Design the upright leg of a cargo drone's landing gear. Four stand under each craft, so 160 a year.

Measure from the leg's lower end. The foot fitting grips the lowest 38 mm. A cross-tube fitting grips from 295 to 339 mm, and a brace's collar is bonded on from 245 to 295 mm. All three have 38.3 mm bores and slide on from an end. At 637 mm the leg meets the head fitting under the frame; that fitting's 40 mm spigot will be turned to suit whatever bore you choose.

The worst case is a crooked touchdown on the skid tips. It puts about 5 kN along the leg and 400 N m of bending just above the foot. Wet grass, grit and frost are normal.

Three fittings with the same bore have to slide over it, so the leg is a plain round tube of 38 mm, 637 mm long, with no step or hole. It needs only sawing to length and anodising.

The bending settles wall and alloy together. With a 2 mm wall the section modulus is 1,935 mm³ and the area 226 mm². The stress is then 400,000 / 1,935 + 5,000 / 226 = 229 MPa. 6061-T6 yields at about 240 MPa and would leave almost nothing. 7075-T6 yields near 500 MPa, twice the load, at the same mass of about 0.4 kg.

The joints are clamps and adhesive, so no drilled hole weakens the tube where it bends most. The 34 mm bore takes the head's spigot.

The model, in build123d:

```python
"""Leg."""

from build123d import *

Z_FRAME = 732
BEAM = 80
HALF = BEAM / 2
LEG_D = 38
LEG_WALL = 2
Z_SKID = 23
LEG_FLANGE_T = 4
TEE_FLOOR = 28
Z_BELLY = Z_FRAME - HALF
LEG_L = Z_BELLY - LEG_FLANGE_T - Z_SKID - TEE_FLOOR
d = LEG_D
thickness = LEG_WALL
length = LEG_L

with BuildPart() as piece:
    with BuildSketch():
        Circle(d / 2)
        Circle(d / 2 - thickness, mode=Mode.SUBTRACT)
    extrude(amount=length)

result = piece.part
```
